We need a panel to close one side of a laboratory robot's base and carry its cooling fan and a status lamp. Take the centre of the window as datum, u across and v up. The cast wall behind has a window 114 x 70 mm and threads for M3 at u = ±57 and ±6.5, v = ±46. A frame 127 x 114 mm, 3 mm thick, with an opening of 119 x 72 mm, is clamped over the panel by the same screws. The fan is 60 x 60 x 10 mm with M3 holes 50 mm apart; it sits behind the panel and its guard, 60 mm square, in front. The lamp has a 16 mm thread, a 21 mm head and a nut 19 mm across flats. Both may go anywhere in the window. The load is only their weight, about 50 g with guard and screws. Dry indoor air; 150 a year.

The wall and the frame hold this panel all round, so it only has to span the window and carry about 50 g. Sheet of 1.52 mm is ample. I laser-cut it from aluminium 5052-H32; it has no bends, and every hole comes from the same cut.

The outline follows the frame, 127 x 114 mm, with eight 3.4 mm holes on the wall's threads. The fan gets a 57 mm opening and four 3.4 mm holes on a 50 mm square, which leaves about 5 mm of metal between the opening and each hole.

Fan and lamp have to share the window. With the fan in the middle, its guard would end at u = 30 and the lamp's head, with the lamp at u = 41, would start at 30.5. I move the fan to u = -10, which opens that gap to 10.5 mm. The lamp's 16.2 mm hole is at (41, 20), where its nut still clears the window's edge.

The model, in CadQuery:

```python
"""Fan panel."""

import cadquery as cq

CLEAR = {1.6: 1.8, 2: 2.4, 2.5: 2.9, 3: 3.4, 4: 4.5, 5: 5.5, 6: 6.6}
PANEL_W = 127
PANEL_H = 114
PANEL_T = 1.52
PANEL_SCREWS = [(u, v) for u in (-57, -6.5, 6.5, 57) for v in (-46, 46)]
PANEL_FAN_AT, STATUS_LAMP_AT = (-10, 0), (41, 20)
FAN_HOLES = 50
FAN_BORE = 57


def square(pitch, x=0, y=0):
    """The four corners of a square or (width, height) pattern."""
    w, h = pitch if isinstance(pitch, tuple) else (pitch, pitch)
    return [(x + i * w / 2, y + j * h / 2) for i in (-1, 1) for j in (-1, 1)]


def panel_blank():
    return (
        cq.Workplane("XY")
        .box(PANEL_W, PANEL_H, PANEL_T, centered=(True, True, False))
        .edges("|Z")
        .fillet(2)
        .faces(">Z")
        .workplane(origin=(0, 0, PANEL_T))
        .pushPoints(PANEL_SCREWS)
        .hole(CLEAR[3])
    )


panel = (
    panel_blank()
    .pushPoints([PANEL_FAN_AT])
    .hole(FAN_BORE)
    .pushPoints(square(FAN_HOLES, *PANEL_FAN_AT))
    .hole(CLEAR[3])
    .pushPoints([STATUS_LAMP_AT])
    .hole(2 * 8.1)
)

result = panel
```
